Small washed parts need somewhere to drain inside the parts washer. Your basket stands loose on a flat shelf just above the bath, and the mechanic lifts it out with wet gloves.

The datum is the shelf's upper face. The shelf is 307 x 469 mm inside its upturned edges. The stiffener of the shut lid hangs 86 mm above it. The basket rests on two feet, each 90 mm long, 20 mm wide and 8 mm high, which run across under its floor, centred 68 mm to either side of the middle. Leave those areas whole.

Take the shelf's full 200 N as the load. The fluid is mineral degreaser with grit in it. We make 8,000 washers a year, with one basket in each.

I draw the basket from 0.91 mm DC04, the deep-drawing grade above DC01, rather than weld it from wire: there are no ends to catch gloves, and one blank gives floor, walls and rim. It measures 190 x 120 mm over its walls and is 64 mm high. On its feet it reaches 72 mm, which leaves 14 mm under the lid's stiffener.

The rim turns out 9 mm all round. It gives wet gloves an edge to lift by and stiffens the walls. Trimming leaves that edge sharp enough to cut a glove and the finger in it, so it is deburred all round to a 0.3 mm radius, above and below. Corners of 25 mm and a 6 mm radius at the floor let the sheet draw without splitting.

Fluid leaves through 25 floor holes of 6 mm, none reaching more than 43 mm lengthways from the middle, so the feet cover none of them. Seven upright slots, 6 x 32 mm, drain each long side. They start 16 mm up, above the bottom radius. Anything thinner than 6 mm can fall through. How far the floor sags under the full 200 N is still to be tested.

CAD program (CadQuery, mm):

```python
"""Basket. z = 0 is the underside of its floor, 8 mm above the shelf's upper face."""

import cadquery as cq

THIN = 0.91
TRAY_HOLE = 6
BASKET_L = 190
BASKET_W = 120
BASKET_R = 25
BASKET_H = 64
BASKET_RIM = 9
RIM_ROUND = 0.3  # the trimmed edge is deburred above and below, for gloves lift by it
VENT, VENT_PITCH, VENTS, VENT_Z = (6, 32), 20, 7, 32
SIEVE_HOLES = 5
FLOOR_BEND, RIM_BEND = 6, 4  # inside radii of the sheet


def block(grow, bottom, top):
    """The basket's rounded rectangle, grown sideways, from bottom to top."""
    return (
        cq.Workplane("XY", origin=(0, 0, bottom))
        .box(
            BASKET_L + 2 * grow,
            BASKET_W + 2 * grow,
            top - bottom,
            centered=(True, True, False),
        )
        .edges("|Z")
        .fillet(BASKET_R + grow)
    )


def edges_within(z):
    """Edges at height z that lie inside the rim's outline."""
    x, y = BASKET_L / 2 + 1, BASKET_W / 2 + 1
    return cq.selectors.BoxSelector((-x, -y, z - 0.1), (x, y, z + 0.1), boundingbox=True)


rim = block(BASKET_RIM, BASKET_H - THIN, BASKET_H).faces("<Z or >Z").edges().fillet(RIM_ROUND)
pocket = block(-THIN, THIN, BASKET_H).faces("<Z").edges().fillet(FLOOR_BEND)

basket = (
    block(0, 0, BASKET_H - THIN)
    .faces("<Z")
    .edges()
    .fillet(FLOOR_BEND + THIN)
    .union(rim)
    .edges(edges_within(BASKET_H - THIN))
    .fillet(RIM_BEND)
    .cut(pocket)
    .edges(edges_within(BASKET_H))
    .fillet(RIM_BEND + THIN)
)

vents = (
    cq.Workplane("XZ", origin=(0, 0, VENT_Z))
    .rarray(VENT_PITCH, VENT_PITCH, VENTS, 1)
    .slot2D(VENT[1], VENT[0], 90)
    .extrude(BASKET_W, both=True)
)
sieve = (
    cq.Workplane("XY")
    .rarray(VENT_PITCH, VENT_PITCH, SIEVE_HOLES, SIEVE_HOLES)
    .circle(TRAY_HOLE / 2)
    .extrude(THIN)
)

result = basket.cut(vents).cut(sieve)
```
